One sheet of a stator tooth. Twelve stacked teeth form the ring of a servo motor.
- Datum: motor axis, tooth along X.
- Rotor: ten poles, 49.4 mm across, 6000 rpm, so the field alternates at 500 Hz.
- Housing: bore 88 mm, shrunk over the finished ring.
- Each tooth is 70 mm long and is wound before the ring is closed, with 64 turns of 0.71 mm wire.
- The winding's end formers locate by a 1.9 mm peg at x 38.8.
- A key 3 mm wide may sit in the back of any tooth, its inner face at radius 42.6.
- Neighbouring teeth must find each other in the ring and pass flux on.
- Peak torque on the ring: 21 Nm.
- 48 million sheets a year.

At 500 Hz eddy currents rule the iron loss, so the sheet is 0.35 mm M270-35A. Such numbers call for a progressive die, which also stacks the sheets: two half-sheared pegs, 2.6 mm square and 0.2 mm high, press into the next sheet.

The tooth is 8 mm wide. Half its flux turns each way into the yoke, which so needs 4 mm. It is 6 mm deep behind the tooth and, as the slot's floor is flat, 4.7 mm at the joints. The tip widens to 10.4 mm and leaves 2.7 mm between teeth. No wire has to pass there, as the tooth is wound on its own.

The bore of 50.4 mm gives a 0.5 mm running gap. The outside is 88.09 mm, for a 0.09 mm shrink fit. A 1 mm tongue on one side and a groove on the other line up the ring. The notch in the back takes key or resin; it lies behind the tooth's middle, where the yoke carries least flux.

The model, in FreeCAD:

```python
"""Stator lamination."""

import math
import FreeCAD as App
import Part
from FreeCAD import Vector


def sin(degrees):
    return math.sin(math.radians(degrees))


def cos(degrees):
    return math.cos(math.radians(degrees))


def tan(degrees):
    return math.tan(math.radians(degrees))


def polar(radius, degrees):
    return radius * cos(degrees), radius * sin(degrees)


def swung(corner, degrees):
    x, y, *radius = corner
    return (x * cos(degrees) - y * sin(degrees), x * sin(degrees) + y * cos(degrees), *radius)


REGISTER_D = 88
TEETH = 12
SHEET = 0.35
LOCK_W, LOCK_H, LOCK_TIGHT, TOOTH_LOCKS = 2.6, 0.2, 0.02, [(28.5, 0), (34.5, 0)]  # half-sheared interlocks, by which the die stacks its sheets into packs
SHRINK_FIT, STATOR_BORE = 0.09, 50.4  # the fit centres the welded ring; hot, the potting holds it in the housing
STATOR_KEY_W = 3
STATOR_KEY_X = 43.7
STATOR_KEY_PLAY = 0.01
TOOTH_W, TIP_W, TIP_X, YOKE_X, SLOT_R = 8, 10.4, 26.2, 38, 0.5
TONGUE_R, TONGUE_W, TONGUE_H = 41.7, 2.4, 1
PEG_X = 38.8
PEG_HOLE_D = 2


def rounded(before, corner, after):
    """Start, middle and end of the arc that rounds a corner (x, y, radius); a sharp corner is one point."""
    point = Vector(*corner[:2])
    if len(corner) < 3:
        return [point]
    back, on = ((Vector(*c[:2]) - point).normalize() for c in (before, after))
    half = math.degrees(back.getAngle(on)) / 2
    return [point + back * (corner[2] / tan(half)), point + (back + on).normalize() * (corner[2] * (1 / sin(half) - 1)), point + on * (corner[2] / tan(half))]


def outline(corners):
    """A closed outline through corners (x, y) or (x, y, radius)."""
    turns = [rounded(corners[k - 1], c, corners[(k + 1) % len(corners)]) for k, c in enumerate(corners)]
    edges = []
    for last, turn in zip([turns[-1], *turns], turns):
        edges.append(Part.LineSegment(last[-1], turn[0]).toShape())
        if len(turn) > 1:
            edges.append(Part.Arc(*turn).toShape())
    return Part.Face(Part.Wire(edges))


def tooth_corners():
    """One segment, its tooth along X, with a tongue on one side, a groove on the other, and a notch for resin or key in its back."""
    half, outer, bore = 180 / TEETH, (REGISTER_D + SHRINK_FIT) / 2, STATOR_BORE / 2
    tip = math.degrees(math.asin(TIP_W / 2 / bore))
    flank = [(*polar(bore / cos(2), tip), 0.3), (TIP_X, TIP_W / 2, 0.3), (TIP_X, TOOTH_W / 2, SLOT_R), (YOKE_X, TOOTH_W / 2, SLOT_R), (YOKE_X, YOKE_X * tan(half), 0.3)]
    tongue = [(TONGUE_R - TONGUE_W / 2, 0, 0.3), (TONGUE_R - TONGUE_W / 4, TONGUE_H, 0.3), (TONGUE_R + TONGUE_W / 4, TONGUE_H, 0.3), (TONGUE_R + TONGUE_W / 2, 0, 0.3), (outer / cos(1), 0, 0.3)]
    y = STATOR_KEY_W / 2 + STATOR_KEY_PLAY
    edge = math.degrees(math.asin(y * cos(1) / outer))
    back = [(STATOR_KEY_X - y, y, 0.3), (*polar(outer / cos(1), edge), 0.3), (*polar(outer / cos((half - edge) / 2 - 1), (half + edge) / 2), outer)]
    return [(bore / cos(tip - 2), 0, bore), *[(x, -y, r) for x, y, r in flank], *[swung(c, -half) for c in tongue],
            *[(x, -y, r) for x, y, r in back[::-1]], *back, *[swung(c, half) for c in tongue[::-1]], *flank[::-1]]


def interlocked(corners, sheet, locks):
    """A sheet with its interlocks: pegs above, pits below."""
    blank = outline(corners).extrude(Vector(0, 0, sheet))
    pit_w = LOCK_W - LOCK_TIGHT
    pegs = [Part.makeBox(LOCK_W, LOCK_W, LOCK_H, Vector(x - LOCK_W / 2, y - LOCK_W / 2, sheet)) for x, y in locks]
    pits = [Part.makeBox(pit_w, pit_w, LOCK_H, Vector(x - pit_w / 2, y - pit_w / 2, 0)) for x, y in locks]
    return blank.multiFuse(pegs).removeSplitter().cut(pits)


lamination = interlocked(tooth_corners(), SHEET, TOOTH_LOCKS)
lamination = lamination.cut(Part.makeCylinder(PEG_HOLE_D / 2, SHEET + 2, Vector(PEG_X, 0, -1)))

result = lamination
Part.show(result)
```
